Four posts carry the upper half of a delivery robot, with its shelves and 100 kg of goods, above the electronics.
- Lower seat: a 3 mm steel flange, 175 mm above the ground. Upper seat: the underside of an 8 mm aluminium deck, at 275 mm. Both have a 9 mm hole on the post's axis, for M8 x 25 screws.
- The posts stand 354 mm apart across the robot and 200 mm along it.
- Load on each: up to 450 N of weight, up to 350 N more or less when someone pushes a shelf, and 120 N sideways.
- The upper half is taken off for service by the lower screws alone, so these threads are used repeatedly.
- An electronics tray leaves 22 mm of room round the post's axis.
- 4,000 a year.

The height is fixed at 100 mm, and the rest is a strut with a thread in each end. Round 6061-T6 bar of 20 mm needs no work on its outside: a length is sawn, faced, chamfered 0.5 mm and tapped M8 at both ends.

Strength doesn't set the diameter. Held at both ends, the post bends with 120 N x 50 mm = 6 N m. At the tapped end, a ring of 20 over 8 mm, that is about 8 MPa. The 20 mm give the thread a 6 mm wall and the post a broad, square seat on the thin flange.

The threads are 24 mm deep. Through the flange an M8 x 25 screw enters 22 mm, nearly three diameters, which suits an aluminium thread that is opened for service; through the deck it enters 17 mm. With the drill's run-out each hole ends about 30 mm in, so some 40 mm in the middle stays solid. Both ends are alike, and the post can't be fitted the wrong way round.

The part in CadQuery (millimetres):

```python
"""Pillar. Its lower end lies on z = 0, which is 175 mm above the ground."""

import math
import cadquery as cq

WEB_TOP = 175
PILLAR_D = 20
DECK_Z = 275
PITCH = {3: 0.5, 4: 0.7, 5: 0.8, 6: 1, 8: 1.25, 12: 1.75}


def tan(degrees):
    return math.tan(math.radians(degrees))


def tap_depth(size, depth):
    """How deep the core hole of a blind thread is drilled."""
    return depth + 3 * PITCH[size]


def tapped(size, depth):
    """A blind thread down from z = 0, with the core hole and the drill's point below it."""
    core, end = (size - PITCH[size]) / 2, tap_depth(size, depth)
    return (
        cq.Workplane("XZ")
        .polyline([(0, 0), (size / 2, 0), (size / 2, -depth), (core, -depth), (core, -end), (0, -end - core / tan(59))])
        .close()
        .revolve(360, (0, 0, 0), (0, 1, 0))
    )


POST_CHAMFER = 0.5
PILLAR_L, PILLAR_THREAD = DECK_Z - WEB_TOP, 24
size = 8

hole = tapped(size, PILLAR_THREAD)

result = (
    cq.Workplane("XY")
    .circle(PILLAR_D / 2)
    .extrude(PILLAR_L)
    .edges("%CIRCLE")
    .chamfer(POST_CHAMFER)
    .cut(hole.translate((0, 0, PILLAR_L)))
    .cut(hole.mirror("XY"))
)
```
